A zoom camera sits inside a round, sealed pod and is drawn out to the rear together with the pod's end cap. Design the mount between camera and cap.

Distances run forward from the cap's inner face, heights from the pod's axis.
- Cap: two holes for M4 screws from outside, at axis height, 12 mm left and right.
- Camera: 290 g, underside 28 mm below the axis, with M3 threads on its centreline at 43 and 83 mm. Its rear face is at 27 mm.
- Pod bore: 86 mm, and the mount must slide in freely.
- At long zoom any shake shows in the picture, so it should be stiff.
- Leads pass beside the camera.
- 60 a year.

An L of 4 mm sheet is enough. The foot stands against the cap, and the floor runs forward under the camera. I use 5052 because it takes the tight bend, 5 mm inside, without cracking.

The floor's upper face lies 28 mm below the axis and is 93 mm long, 10 mm past the front screw. At 44 mm wide, its lower corners reach a radius of 39 mm in a 43 mm bore, so it slides in with room for leads beside it.

Stiffness settles the thickness. The camera's 2.8 N at 63 mm from the foot bends a 44 × 4 section by about 0.02 mm, the foot's own give included, which won't show as shake.

The foot rises 10 mm above the axis and has two M4 threads. They get nearly six turns in the sheet, which is plenty for 290 g, and no nuts have to be held inside the pod. The camera's screws pass up through 3.4 mm holes. It is laser-cut, bent, tapped and tumbled.

The model, in CadQuery:

```python
"""Camera sled. x runs forward from the cap's inner face, z up from the floor's underside, which lies 32 below the pod's axis."""

import cadquery as cq

POD_HALF = 70
CAP_SCREW_X = 12

SPIGOT_Z = POD_HALF - 7
SLED_T, SLED_DROP = 4, 32
SLED_TOP = SLED_DROP + 10
SLED_LENGTH = SPIGOT_Z + 30
SLED_TAPS = [(s * CAP_SCREW_X, SLED_DROP) for s in (1, -1)]

# Sheet of thickness SLED_T, bent with an inner radius of 1.25 SLED_T
BEND = 2.25 * SLED_T

sled = (
    cq.Workplane("XZ")
    .moveTo(0, SLED_TOP)
    .lineTo(0, BEND)
    .tangentArcPoint((BEND, 0), relative=False)
    .lineTo(SLED_LENGTH, 0)
    .lineTo(SLED_LENGTH, SLED_T)
    .lineTo(BEND, SLED_T)
    .tangentArcPoint((SLED_T, BEND), relative=False)
    .lineTo(SLED_T, SLED_TOP)
    .close()
    .extrude(22, both=True)
)

floor_holes = (
    cq.Workplane("XY")
    .pushPoints([(SPIGOT_Z + z, 0) for z in (-20, 20)])
    .circle(3.4 / 2)
    .extrude(SLED_T)
)
taps = cq.Workplane("YZ").pushPoints(SLED_TAPS).circle(4 / 2).extrude(SLED_T)

result = sled.cut(floor_holes).cut(taps)
```
